- Outboard half of the arm that carries a tilting rotor ahead of a drone's left wing. Datum: the tilt axis at the arm's centre plane; x aft, z up.
- The inboard shell and a removable head cover close on the centre plane. The cover's two screws pass through this part at x 34, z ±7.
- Carbon sleeves cross at z −1: 13 mm at x 168, 11 mm at x 243. The wing's top is 14 and 10 mm above the axis there.
- Tilt servo: case 29 x 13 mm, from x −6.5 to 22.5, with a 10 mm output boss on the axis and a screw lug at x 25.5, 8 mm out. Its horn turns from 16.3 mm out.
- The rotor's cradle sweeps round the front, its screw heads 16 mm from the axis. It tilts 15° aft; just past that its heel must land on the head's top, 11 mm above the axis at x 26, to keep the blades off the wing.
- A speed controller, 34 x 16 x 13.5 mm over its capacitor, needs air and access from below. Wires pass outboard into the wing.
- Loads: 18 N up at the axis; servo torque 1.2 N·m at most. 3,000 a year.

Thrust bends the arm like a bracket, so stiffness counts, and servo, sleeves and screws all need seats. PA6-GF30, injection moulded, gives both in one piece. Everything draws square to the centre plane.

The head is round in front, 11 mm in radius, to stay inside the cradle's sweep, and flat on top behind the axis, where the heel lands. It has a 1.6 mm wall; the beam behind has 1.2 mm. With its partner bonded on, the beam is weakest at the rear of the controller's opening: 18 N × 119 mm / 320 mm³ = 7 MPa.

Four ribs grip the servo's case above and below and take its torque. A 10.1 mm hole centres its output boss, and a post takes the lug's screw. The head's outer face is 16 mm out, just short of the horn.

The sleeve holes are 13.1 and 11.1 mm, with lead-ins for threading and bonding. The beam's top rises to 9 mm over the larger sleeve. Below, an opening 76 mm long serves the controller. Of three windows of 16 x 9 mm, the front one passes the wires; the other two only save material.

The model, in CadQuery:

```python
"""Left outer nacelle."""

from math import radians, tan
import cadquery as cq

SIDES = (-1, 1)  # below, above
DRAFT = 0.75
WALL, THIN_WALL = 1.6, 1.2  # the head has the first, the beam the thin one
PILOT, CLEAR = 1.75, 2.4  # holes for 2.2 mm tapping screws
SPAR_Z = 193
JOINERS, SLEEVE_T = [(290, 12), (365, 10)], 0.5  # x, diameter
PLUG_X = 266
TILT_X = 122
TILT_Z = 194
HEAD_R, HEAD_END, HEAD_Y, BEAM_Y = 11, 38, 16, 15
BEAM_TOP = [(116, 8), (128, 5.5), (150, 5.5), (160, 9), (178, 9), (204, 6.2), (246, 6.2), (251, 3)]
SHELL_SCREWS = [(34, 7), (34, -7)]
LUG_X, LUG_Y = 25.5, 8
SERVO_HALF = 6.5
SERVO_RIBS = (0, 18)


def bar(start, end, d, draft=0):
    """A round bar, d across at its start, narrowing by the draft."""
    start = cq.Vector(*start)
    way = cq.Vector(*end) - start
    if draft:
        return cq.Solid.makeCone(d / 2, d / 2 - way.Length * tan(radians(draft)), way.Length, start, way)
    return cq.Solid.makeCylinder(d / 2, way.Length, start, way)


def nacelle_head(wall=0):
    """Half of the nacelle's head: round about the tilt axis, square behind."""
    r = HEAD_R - wall
    return (
        cq.Workplane("XZ")
        .moveTo(0, r)
        .threePointArc((-r, 0), (0, -r))
        .lineTo(HEAD_END - wall, -r)
        .lineTo(HEAD_END - wall, r)
        .close()
        .extrude(HEAD_Y - wall, taper=DRAFT)
    )


def nacelle_body(wall=0):
    """The nacelle's half on the -Y side of its seam, or what lies a wall inside it."""
    thin = wall * THIN_WALL / WALL
    beam = cq.Workplane("XZ").polyline(
        [(HEAD_END - 3.5, -HEAD_R), (BEAM_TOP[-1][0], -HEAD_R), *BEAM_TOP[::-1], (HEAD_END - 3.5, BEAM_TOP[0][1])]
    ).close()
    if wall:
        beam = beam.offset2D(-thin, "intersection")
    beam = beam.extrude(BEAM_Y - thin, taper=DRAFT).faces("<Y").edges().chamfer(2.4 - 0.6 * thin)
    return nacelle_head(wall).union(beam)


WELL_X, WELL_Y = (43, 119), 8.8  # open under the beam: the speed controller is cooled, plugged and changed here


def nacelle_shell():
    """Both spar sleeves pass through it, and take the rotor's thrust and its moment."""
    shell = nacelle_body().cut(nacelle_body(WALL))
    outside = cq.Workplane("XZ", origin=(0, -11, 0))
    for x, d in JOINERS:
        shell = shell.cut(outside.moveTo(x - TILT_X, SPAR_Z - TILT_Z).circle(d / 2 + SLEEVE_T + 0.05).extrude(6))
    shell = shell.cut(
        outside.pushPoints([(x, -3) for x in (PLUG_X - TILT_X, 194, 220)])
        .rect(16, 9)
        .extrude(6)
        .edges("|Y")
        .fillet(3)
    )
    for x, d in JOINERS:
        for face, way in ((-BEAM_Y, 1), (THIN_WALL - BEAM_Y, -1)):  # lead-ins for the sleeves
            shell = shell.cut(
                bar(
                    (x - TILT_X, face, SPAR_Z - TILT_Z),
                    (x - TILT_X, face + way * 0.3, SPAR_Z - TILT_Z),
                    d + 2 * SLEEVE_T + 0.6,
                    45,
                )
            )
    well = (
        cq.Workplane("XZ")
        .moveTo(sum(WELL_X) / 2, -10)
        .rect(WELL_X[1] - WELL_X[0], 6)
        .extrude(WELL_Y, taper=2)
    )
    return shell.cut(well)


def add_servo_ribs(part):
    """They grip the tilt servo's case from above and below, and take its torque and the rotor's thrust"""
    for x in SERVO_RIBS:
        for side in SIDES:
            part = part.union(
                cq.Workplane("ZX", origin=(x, 1 - HEAD_Y, side * (SERVO_HALF + HEAD_R - 1) / 2))
                .rect(HEAD_R - 1 - SERVO_HALF, 1.4)
                .extrude(9, taper=0.5)
            )
    return part


def make_left_outer_nacelle():
    part = nacelle_shell()
    part = part.cut(bar((0, -10, 0), (0, -20, 0), 10.1))  # seat for the servo's gear boss
    part = add_servo_ribs(part)
    part = part.union(bar((LUG_X, -LUG_Y, 0), (LUG_X, 1 - HEAD_Y, 0), 4.8, -DRAFT))
    part = part.cut(bar((LUG_X, -LUG_Y, 0), (LUG_X, WALL - HEAD_Y, 0), PILOT))
    for x, z in SHELL_SCREWS:
        part = part.union(bar((x, 0, z), (x, 1 - HEAD_Y, z), 5.2, -DRAFT))
        part = part.cut(bar((x, -HEAD_Y, z), (x, 0, z), CLEAR, -DRAFT))
    return part


result = make_left_outer_nacelle()
```
